Children open the lid of a desktop laser engraver by this handle, which sits on the outside of the lid's upright front, a plastic panel 4 mm thick. Three M4 x 8 screws come through the panel from behind, one in the middle and one 140 mm to each side. The top of the machine's frame lies 26 mm below the screw line and must stay clear, and the handle may stand out by 25 mm at most. Lifting takes about 10 N at the start, by one hand or two, anywhere along the handle's length. 3,000 a year.

Fingers need an edge to hook under along the whole length, and that is a constant section: a channel, open at the bottom, extruded in 6063, sawn to 318 mm and anodised. It reaches 19 mm past the outer screws at each end.

The channel is 15 mm deep and 12 mm high. Its hollow, 9 mm wide and 10 mm high, takes fingertips from below behind a 2 mm front lip, which is ample for 10 N. The lower edge stays 21 mm above the frame, so fingers can get under it with the lid shut.

The rear wall is 4 mm thick, twice the others, because it holds the threads. An M4 x 8 screw passes the 4 mm panel and fills those 4 mm without reaching into the finger space. The outer edges along the length are rounded to 0.6 mm and the hollow's upper corners to 1 mm. The hollow's two lower edges, which fingers press on, and all edges of the sawn ends would be too sharp for children's hands if they were left square. So the section rounds those two lower edges to 0.6 mm as well, and the ends' edges are broken by 0.5 mm after sawing and before anodising.

CAD program (CadQuery, mm):

```python
"""Handle."""

import cadquery as cq

HANDLE_L = 318
HANDLE_W = 15
HANDLE_H = 12
HANDLE_SCREWS = (-140, 0, 140)


def handle_section():
    return cq.Workplane("YZ", origin=(-HANDLE_L / 2, 0, 0)).polyline([
        (-HANDLE_W, -5),
        (2 - HANDLE_W, -5),
        (2 - HANDLE_W, HANDLE_H - 7),
        (-4, HANDLE_H - 7),
        (-4, -5),
        (0, -5),
        (0, HANDLE_H - 5),
        (-HANDLE_W, HANDLE_H - 5),
    ]).close()


def make_handle():
    body = (
        handle_section()
        .extrude(HANDLE_L)
        .edges("|X").edges(">>Z[-2]").fillet(1)
        .edges("|X and (<Z or >Z)").fillet(0.6)     # fingers press on these
        .faces("<X or >X").edges().chamfer(0.5)     # broken after sawing, before anodising
    )
    screw_holes = (
        cq.Workplane("XZ")
        .pushPoints([(x, 0) for x in HANDLE_SCREWS])
        .circle(4 / 2)
        .extrude(4)
    )
    return body.cut(screw_holes)


result = make_handle()
```
